When a customer bakes out our vacuum pump, the heating jacket's connector needs a fixed seat on the casing, with two M4 holes 22 mm apart, one above the other. The seat belongs on the outside of a round 304 wall 434 mm in diameter, centred 78 mm below the pump's inlet face and clear of a weld seam that runs round the wall 49.5 mm below that face; the wall holds high vacuum, so nothing may be drilled into it. The casing reaches 80 C, I allow for a 100 N tug on the cable, and we make 200 pumps a year.

The connector needs threads, and the vacuum wall must not be drilled, so the threads go into a separate block welded to the outside. It is 304 like the wall, which makes the weld simple and needs no coating at 80 C.

The block is sawn from 25 x 15 mm flat bar and milled to 24 mm wide, 38 mm high and 13 mm thick. Its back stays flat: across 24 mm, the 434 mm wall curves away by only 0.3 mm at the edges, which the weld bridges.

The two M4 holes have 8 mm of thread, twice the screw's diameter. Their drillings end at 9.4 mm, so 3.6 mm of block remains behind them. A 100 N tug straight out on one screw alone makes 100/8.8 = 11 N/mm².

At 38 mm high, the block leaves 8 mm from each hole's centre to its end, and its top stays 9.5 mm below the casing's weld seam.

The model, in OpenSCAD:

```openscad
// Heater boss. x = 0 is its back, against the wall; z = 0 is its middle, 78 mm below the pump's inlet face, with z upward.

$fn = 96;
eps = 0.01;

// M4 thread
PITCH = 0.7;
CORE = 3.3;

BOSS = [13, 24, 38];
BOSS_HOLES = [for (z = [-11, 11]) [BOSS[0], 0, z]];
BOSS_TAPS = [4, 8];  // thread diameter, depth


// Drilled down from z = 0
module hole(d, depth) {
    translate([0, 0, -depth])
        cylinder(d = d, h = depth + eps);
}

module tapped(m, depth) {
    hole(m, depth);
    hole(CORE, depth + 2 * PITCH);
}

module boss() {
    difference() {
        translate([0, -BOSS[1] / 2, -BOSS[2] / 2])
            cube(BOSS);

        // for a bake-out jacket's connector
        for (p = BOSS_HOLES)
            translate(p)
                rotate([0, 90, 0])
                    tapped(BOSS_TAPS[0], BOSS_TAPS[1]);
    }
}

boss();
```
